Inside the lower half of a 55 mm robot ball, this frame ties two couplings, a shell, a control board and a drive together, 100,000 times a year; a coupling may be pulled with 80 N, and the drive reacts up to 0.6 N m. From the ball's centre, z up, the drive's flat underside lies at z = −6 with 2 mm screws at (±5.8, ±9.6) whose points reach −10.4 and 2 mm locating holes at (6.5, 14.4) and (−6.5, −14.4), and its motor guard, 14.8 mm wide, hangs along x to −13. The coupling axes lean 45° from straight down toward ±y, with 3.6 mm bosses for 1.7 mm screws ending at 15.9 along them, 11.8 to each side in x, boards of 14.7 mm radius at 17.6 and shell flats at 19.3; the control board, 29.2 × 14.4 mm, lies on z = −15.8 with 1.7 mm screws at ±(12.4, 4.8). Two of its leads, with plugs up to 6.6 mm wide, rise through the frame into the drive, whose slots for them are 7 × 4.4 mm at (0, ±10.4).

The frame takes 40 N at each coupling screw and must not creep under its screws, so it is a PA6-GF30 moulding. Two 1.5 mm cheeks stand beyond the coupling screws. Between them lean four ears, 1.3 mm thick under the bosses. Each has a saddle open toward the pole and a square screw hole, shapes that leave a straight-pull mould although the ears lean at 45°.

A channel 15.2 mm wide at its floor lets the motor guard through. Beside it, two ribbed rails carry the drive, with bosses for the four long screws webbed to the ears. At 11.2 mm radius these share the peak torque at 600 / (4 × 11.2) = 13 N each. Two 1.8 mm pegs clock the drive.

Four feet reach 0.04 mm past the shell's flats, so tightening the coupling screws clamps the shell. Each control board boss has a flat 1.2 mm from its axis, which lets the rim of a coupling's board pass.

The model, in CadQuery:

```python
"""Bracket. Its ports are the couplings."""

import math
import cadquery as cq

DRAFT = 1
SLIP = 0.1
LEAD_IN = 0.3
WALL = 1.3  # of the inner mouldings
BOARD_T = 0.8
SMALL_PILOT = 1.35
SMALL_CLEAR = 1.9
SMALL_BOSS = 3.6
FRAME_PILOT = 1.6
FRAME_CLEAR = 2.2
FRAME_BOSS = 4
BOARD_SCREW_L = 4.5
FRAME_SCREW_L = 10
BALL_R = 27.5
PORT_LEAN = 45
SHELL_PAD = 19.3  # flat behind each opening, from the centre
PORT_SCREW_AT = 11.8
PORT_BOSS_END = 15.9
PORT_BOARD_TOP = 18.4
PORT_BOARD_UNDER = PORT_BOARD_TOP - BOARD_T
MOTOR_Z = -6.7
MOTOR_H = 10
MOTOR_TOP = MOTOR_Z + MOTOR_H / 2
DISH_TOP = -4.7
DISH_UNDER = DISH_TOP - WALL
FRAME_SCREWS = [(sx * 5.8, sy * 9.6) for sx in (1, -1) for sy in (1, -1)]
PEGS, PEG_D = [(6.5, 14.4), (-6.5, -14.4)], 1.8  # clock the drive on the bracket
LEAD_SLOT_AT, LEAD_SLOT_W, LEAD_SLOT_L = 10.4, 7, 4.4  # a lead's plug, 6.6 wide, passes endwise up into the drive
EAR_FROM, EAR_UNDER, EAR_W = 8.7, PORT_BOSS_END - WALL, 5.8
CHEEK_IN, CHEEK_OUT, CHEEK_Y, FOOT_W = 15.05, 16.55, 17.9, 5
HOOP_HIGH = 4.8
RAIL_RIB_AT = 13.7
RAIL_TIP = 16.5
CHANNEL_GUSSET = 1.6
CHANNEL_W, CHANNEL_FLOOR, KEEL, SHELF_FROM = 15.2, -14.8, -18.4, 10.2  # the bracket's room for guard and board
CONTROL_W = 14.4
CONTROL_UNDER = -15.8
CONTROL_SCREWS = [(12.4, 4.8), (-12.4, -4.8)]
RELIEF_HEADING, RELIEF_AT, RELIEF_H = 132, 1.2, 2  # a flat beside each screw's point lets a port board's rim pass its boss


def lean(height, angle=DRAFT):
    """What a drafted wall gains over its height."""
    return height * math.tan(math.radians(angle))


def port_places():
    """The two ports of the lower half: z along the port's axis, x through its two screws."""
    o = (0, 0, 0)
    return [cq.Location(o, (0, 1, 0), 180) * cq.Location(o, (0, 0, 1), turn) * cq.Location(o, (1, 0, 0), PORT_LEAN)
            for turn in (0, 180)]


def slant(height, across):
    """(y, z) of a point at that height along an upper port's axis and that far across it, toward the pole."""
    sin, cos = math.sin(math.radians(PORT_LEAN)), math.cos(math.radians(PORT_LEAN))
    return height * sin - across * cos, height * cos + across * sin


def both_sides(points):
    """A closed outline from its right half."""
    return [*points, *[(-y, z) for y, z in reversed(points)]]


def flipped(points):
    return [(y, -z) for y, z in points]


EAR_TOE, EAR_HEEL = slant(EAR_UNDER, -EAR_W / 2), slant(EAR_UNDER, EAR_W / 2)
EAR_BROW, EAR_CROWN = slant(PORT_BOARD_UNDER, -EAR_W / 2), slant(PORT_BOARD_UNDER, EAR_W / 2)
EAR_FACE = sum(EAR_BROW)  # y + z on the face that carries a port board


def drafted_slices(outline, x_from, x_to, base, height):
    """An outline in y and z, between x_from and x_to on each side of the middle; the cut faces lean in from base over height."""
    gain = lean(abs(height), DRAFT * 0.6)
    section = [(x_from, base), (x_to, base), (x_to - gain, base + height), (x_from + gain, base + height)]
    slices = (
        cq.Workplane("XZ")
        .polyline(section).close()
        .polyline([(-x, z) for x, z in section]).close()
        .extrude(BALL_R, both=True)
    )
    return slices.intersect(cq.Workplane("YZ").polyline(outline).close().extrude(BALL_R, both=True))


def shell_feet():
    """Four feet on the cheeks: they press on the flats behind the shell's openings."""
    rise, sole = SHELL_PAD - PORT_BOARD_UNDER, SHELL_PAD + 0.04
    foot = flipped([slant(PORT_BOARD_UNDER - 0.3, -FOOT_W / 2 - rise - 0.5), slant(sole, -FOOT_W / 2), slant(sole, FOOT_W / 2 - LEAD_IN),
                    slant(sole - LEAD_IN, FOOT_W / 2), slant(PORT_BOARD_UNDER - 0.3, FOOT_W / 2)])
    right, left = [
        drafted_slices([(side * y, z) for y, z in foot], CHEEK_IN + 0.15, CHEEK_OUT - 0.1, -HOOP_HIGH, HOOP_HIGH - SHELL_PAD)
        for side in (1, -1)
    ]
    return right.union(left)


def ear_hole():
    """A saddle for a port's boss, open toward the pole, and a square hole for its screw: both leave a mould that opens along z."""
    height = SHELL_PAD - PORT_BOSS_END
    gain = lean(height)
    r = SMALL_BOSS / 2 + SLIP
    wide = r + gain
    saddle = (
        cq.Workplane("XY", origin=(0, 0, PORT_BOSS_END))
        .moveTo(-r, EAR_W).lineTo(-r, 0).threePointArc((0, -r), (r, 0)).lineTo(r, EAR_W).close()
        .workplane(offset=height)
        .moveTo(-wide, EAR_W + gain).lineTo(-wide, 0).threePointArc((0, -wide), (wide, 0)).lineTo(wide, EAR_W + gain).close()
        .loft(ruled=True)
    )
    return saddle.union(cq.Workplane("XY", origin=(0, 0, EAR_UNDER)).rect(SMALL_CLEAR, SMALL_CLEAR).extrude(WALL))


def ear_places():
    return [port * cq.Location((side * PORT_SCREW_AT, 0, 0)) for port in port_places() for side in (1, -1)]


def bracket_room():
    """The hollow over the bracket's ears."""
    groove = slant(PORT_BOARD_UNDER - WALL, -EAR_W / 2)
    half = [(sum(groove) + DISH_UNDER, -DISH_UNDER), groove, EAR_TOE, EAR_HEEL]
    return drafted_slices(both_sides(flipped(half)), EAR_FROM, CHEEK_IN, DISH_UNDER, KEEL - DISH_UNDER)


def boss_relief():
    """A drafted flat on the +x side of a boss whose end is at z = 0; it runs out at 45 degrees."""
    flat, depth = RELIEF_AT + lean(RELIEF_H), SMALL_BOSS / 2 - RELIEF_AT
    return (
        cq.Workplane("XZ")
        .polyline([(RELIEF_AT, 0), (flat + depth, 0), (flat + depth, RELIEF_H), (flat, RELIEF_H - depth)])
        .close()
        .extrude(SMALL_BOSS / 2, both=True)
    )


rail_end, boss_end = EAR_FROM - WALL, MOTOR_TOP + WALL - FRAME_SCREW_L
shoulder = [(CHEEK_Y, -DISH_UNDER), (CHEEK_Y, EAR_FACE - CHEEK_Y)]
cheeks = drafted_slices(both_sides(flipped([*shoulder, (EAR_FACE + KEEL, -KEEL)])), CHEEK_IN + 0.1, CHEEK_OUT, DISH_UNDER, KEEL - DISH_UNDER)
ears = drafted_slices(both_sides(flipped([*shoulder, EAR_CROWN, (CHANNEL_W / 2, EAR_HEEL[1] - EAR_HEEL[0] + CHANNEL_W / 2)])),
                      rail_end, CHEEK_OUT, DISH_UNDER, KEEL - DISH_UNDER)
corners = (
    cq.Workplane("YZ")
    .pushPoints([(CHANNEL_W / 2, CHANNEL_FLOOR), (-CHANNEL_W / 2, CHANNEL_FLOOR)])
    .polygon(4, 2 * CHANNEL_GUSSET)
    .extrude(BALL_R, both=True)
)
control_plane = cq.Workplane("XY", origin=(0, 0, CONTROL_UNDER))
dish_plane = cq.Workplane("XY", origin=(0, 0, DISH_UNDER))

bracket = cheeks.union(ears).cut(bracket_room())

# a shelf and a boss at each end for the control board
bracket = bracket.union(
    control_plane.rarray(SHELF_FROM + CHEEK_IN + 0.4, 1, 2, 1)
    .rect(CHEEK_IN + 0.4 - SHELF_FROM, CONTROL_W - 1)
    .extrude(-WALL)
).union(
    control_plane.pushPoints(CONTROL_SCREWS).circle(SMALL_BOSS / 2).extrude(BOARD_T - BOARD_SCREW_L, taper=DRAFT)
)
relief = (
    boss_relief()
    .rotate((0, 0, 0), (0, 0, 1), RELIEF_HEADING)
    .translate((*CONTROL_SCREWS[0], CONTROL_UNDER + BOARD_T - BOARD_SCREW_L))
)
bracket = bracket.cut(relief).cut(relief.rotate((0, 0, 0), (0, 0, 1), 180))

# two ribbed rails under the drive, with the bosses of the frame screws, which are webbed to the ears
bracket = (
    bracket
    .union(dish_plane.rect(2 * rail_end + 0.4, 2 * RAIL_TIP).extrude(-WALL))
    .union(dish_plane.pushPoints(FRAME_SCREWS).circle(FRAME_BOSS / 2 + 0.1).extrude(boss_end - DISH_UNDER, taper=DRAFT))
    .union(
        dish_plane.pushPoints([(math.copysign(rail_end, x), y) for x, y in FRAME_SCREWS])
        .rect(2 * WALL - 0.2, FRAME_BOSS - 0.3)
        .extrude(boss_end + 0.2 - DISH_UNDER, taper=DRAFT)
    )
    .union(dish_plane.rarray(1, 2 * RAIL_RIB_AT, 1, 2).rect(2 * rail_end + 0.4, WALL).extrude(-2 * WALL))
)
channel = (
    cq.Workplane("YZ")
    .polyline(both_sides([(CHANNEL_W / 2, CHANNEL_FLOOR), (CHANNEL_W / 2 + lean(DISH_UNDER - CHANNEL_FLOOR), DISH_UNDER)]))
    .close()
    .extrude(BALL_R, both=True)
)
lead_slot = dish_plane.rect(LEAD_SLOT_W, 2 * LEAD_SLOT_AT + LEAD_SLOT_L).extrude(-WALL).edges("|Z").fillet(1)
pegs = dish_plane.pushPoints(PEGS).circle(PEG_D / 2).extrude(WALL - 0.1).faces(">Z").chamfer(LEAD_IN)
bracket = bracket.cut(channel).union(cheeks.intersect(corners)).cut(lead_slot).union(pegs)

bracket = bracket.union(shell_feet())
hole = ear_hole().val()
for place in ear_places():
    bracket = bracket.cut(cq.Workplane(obj=hole.moved(place)))
for x, y in FRAME_SCREWS:
    top, down = cq.Vector(x, y, DISH_UNDER), cq.Vector(0, 0, -1)
    pilot = cq.Solid.makeCone(FRAME_PILOT / 2 + 0.02, FRAME_PILOT / 2 - 0.03, DISH_UNDER - boss_end, top, down)
    mouth = cq.Solid.makeCone(FRAME_CLEAR / 2, FRAME_PILOT / 2, LEAD_IN, top, down)
    bracket = bracket.cut(cq.Workplane(obj=pilot)).cut(cq.Workplane(obj=mouth))
bracket = bracket.cut(control_plane.pushPoints(CONTROL_SCREWS).circle(SMALL_PILOT / 2).extrude(-BOARD_SCREW_L))

result = bracket
```
